A dummy control lever gives a toy tractor its driver's place. It moves nothing.

- It stands on the flat top of a 12.5 mm wide plastic beam, held by one vertical M4 screw with an 8 mm head.
- Behind that screw, a steel strap crosses the beam. The strap's front edge is 6.35 mm from the screw's axis, and it stands 1.0 mm above the beam.
- The beam slopes 8.6 degrees nose down, and the lever should look nearly upright on the floor.
- Visible height: 30 to 50 mm.
- It gets knocked and grabbed, so a child should be able to bend it back. No sharp tip.
- Holes on the 12.7 mm grid make it useful elsewhere.
- 12,000 a year, as cheap as possible.

Nothing here carries load, so a short piece of 12.7 × 1 mm mild steel strip is enough: three holes in the upright, one in the foot, both ends fully rounded. It is folded in a progressive die and zinc plated, and stands about 40 mm tall.

The foot is folded by 84 degrees, so the lever leans back 6 degrees on the sloping beam and stands within 3 degrees of upright.

The strap behind sets the bend's place. Midway between two holes, the bend would run about 0.7 mm into the strap's edge. I move it 1.1 mm toward the foot's hole, which leaves nearly 0.4 mm clear. It can't go much further: the flat from hole to bend is now 4.24 mm, and the screw's head needs 4.

CAD program (CadQuery, mm):

```python
"""Lever. The upright lies along Y on z = 0, its middle hole at the origin, and the foot is folded up at its -Y end.
On the beam, +Y points roughly up and +Z roughly forward."""

from math import cos, radians, sin
import cadquery as cq

PITCH = 12.7
HOLE = 4.2
STRIP_W, STRIP_T = 12.7, 1  # mild steel that a hand can bend and bend back
BEND_R, BEND_K = 1, 0.38
OPEN_BEND = 84  # the lever leans back, so that it stands nearly upright on the sloping beam
LEVER_SHIFT = 1.1  # the lever's bend lies nearer to its foot's hole, clear of the strap behind it
LEVER_HOLES = 3


def bend_allowance(angle):
    return radians(angle) * (BEND_R + BEND_K * STRIP_T)


def bend_run(angle):
    """The flat from a hole to a bend that lies midway between two holes."""
    return (PITCH - bend_allowance(angle)) / 2


def row(count):
    return [(i - (count - 1) / 2) * PITCH for i in range(count)]


def leg_plane(start, angle):
    """The outer face of the leg whose bend starts at y = -start: x runs along the leg, z into the metal."""
    s, c, outer = sin(radians(angle)), cos(radians(angle)), BEND_R + STRIP_T
    return cq.Plane(origin=(0, -(start + outer * s), outer * (1 - c)), xDir=(0, -c, s), normal=(0, s, c))


holes = row(LEVER_HOLES)
run = bend_run(OPEN_BEND) - LEVER_SHIFT
start = holes[-1] + bend_run(OPEN_BEND) + LEVER_SHIFT

upright = (
    cq.Workplane("XY")
    .moveTo(-STRIP_W / 2, -start)
    .lineTo(STRIP_W / 2, -start)
    .lineTo(STRIP_W / 2, holes[-1])
    .threePointArc((0, holes[-1] + STRIP_W / 2), (-STRIP_W / 2, holes[-1]))
    .close()
    .pushPoints([(0, y) for y in holes])
    .circle(HOLE / 2)
    .extrude(STRIP_T)
)

bend = (
    cq.Workplane("XZ", origin=(0, -start, 0))
    .rect(STRIP_W, STRIP_T, centered=(True, False))
    .revolve(OPEN_BEND, (0, BEND_R + STRIP_T, 0), (-1, BEND_R + STRIP_T, 0))
)

foot = (
    cq.Workplane(leg_plane(start, OPEN_BEND))
    .moveTo(0, -STRIP_W / 2)
    .lineTo(run, -STRIP_W / 2)
    .threePointArc((run + STRIP_W / 2, 0), (run, STRIP_W / 2))
    .lineTo(0, STRIP_W / 2)
    .close()
    .pushPoints([(run, 0)])
    .circle(HOLE / 2)
    .extrude(STRIP_T)
)

result = upright.union(bend).union(foot)
```
